Panel that closes the rear of a robot's connector box and carries its plugs and buttons. Datum: centre of the box's opening, x across, y up.

- Box: opening 160 x 78 mm in a milled face, with a rubber gasket 196 x 112 mm, corners R12. Twelve M5 threads at x 0, ±44, ±88 with y ±46, and at x ±88 with y 0.
- One power socket, 400 V: barrel 44, square flange 52 behind the panel, M3 threads at ±22.
- Two signal sockets: barrel 24, flange 32, M3 threads at ±12.
- Six push buttons: thread 12, nut 14 across flats behind.
- A guard plate will lie round the buttons, with an open well of 16 mm for each, held by the three middle screws of the bottom row.
- IP67, hosed down.
- 1,500 a year.

Everything behind the panel must pass the 160 x 78 opening, and that sets the layout. The power flange is 52 high, so with its centre at y 12 it ends at 38, 1 mm inside the opening. The signal sockets stand beside it at x ±52. That leaves a strip below for the buttons, in one row at y -28 and 24 mm apart, beside the screws that hold their guard.

The panel is flat S235, 3 mm thick, laser-cut in one pass with every hole, then tumbled and painted. No hole needs a thread, since the sockets and the box have them. The outline matches the gasket at 196 x 112. Screws 44 to 46 mm apart press the gasket all round. Barrels get 0.5 mm of clearance and the buttons 0.2, so their own seals cover the gaps. The M3 threads run right through the flanges, so each of the twelve socket screws needs a bonded seal under its head, or water follows the thread into the box.

Paint and the rubber gasket part the panel from the box, and it carries a 400 V socket, so plain screws would give it no sure path to earth. One corner screw therefore has a toothed contact washer under its head, which cuts through the paint and leads through the screw to the earthed box. This screw goes into a clean thread without thread locker, which could insulate it. The path from panel to box must be measured before power is put on, and may have 0.1 ohm at most. Lacquer then covers the head and washer, or hosing would rust the bared steel and spoil the contact.

CAD program (OpenSCAD, mm):

```openscad
// Connector plate.

$fn = 96;

CLEAR_3 = 3.4;
CLEAR_5 = 5.5;
PANEL = [196, 112];
PANEL_R = 12;
SHEET_T = 3;
SOCKETS = [[[0, 12], 44], [[-52, 12], 24], [[52, 12], 24]];  // place on the connector plate, barrel
BUTTONS = [for (k = [0:5]) [-60 + 24 * k, -28]];
BUTTON_HOLE = 12.2;

function corners(u, v, centre = [0, 0]) =
    [for (c = [[1, 1], [-1, 1], [-1, -1], [1, -1]]) centre + [c[0] * u, c[1] * v]];

// Evenly spaced places round a rectangle, with so many gaps a side.
function border(u, v, along, across) =
    [for (k = [0:across], i = [0:along])
        if (i == 0 || i == along || k == 0 || k == across)
            [u * (2 * i / along - 1), v * (2 * k / across - 1)]];

PANEL_SCREWS = border(88, 46, 4, 2);  // a toothed contact washer under one corner screw earths the panel through its paint

function socket_screws(socket) = corners(socket[1] / 2, socket[1] / 2, socket[0]);

module oblong(size, radius) {
    offset(r = radius)
        square(size - 2 * [radius, radius], center = true);
}

// Round holes in the sheet.
module pierce(points, d) {
    for (p = points)
        translate(p)
            circle(d = d);
}

linear_extrude(height = SHEET_T)
    difference() {
        oblong(PANEL, PANEL_R);
        pierce(PANEL_SCREWS, CLEAR_5);
        pierce(BUTTONS, BUTTON_HOLE);
        for (s = SOCKETS) {
            pierce([s[0]], s[1] + 0.5);
            pierce(socket_screws(s), CLEAR_3);
        }
    }
```
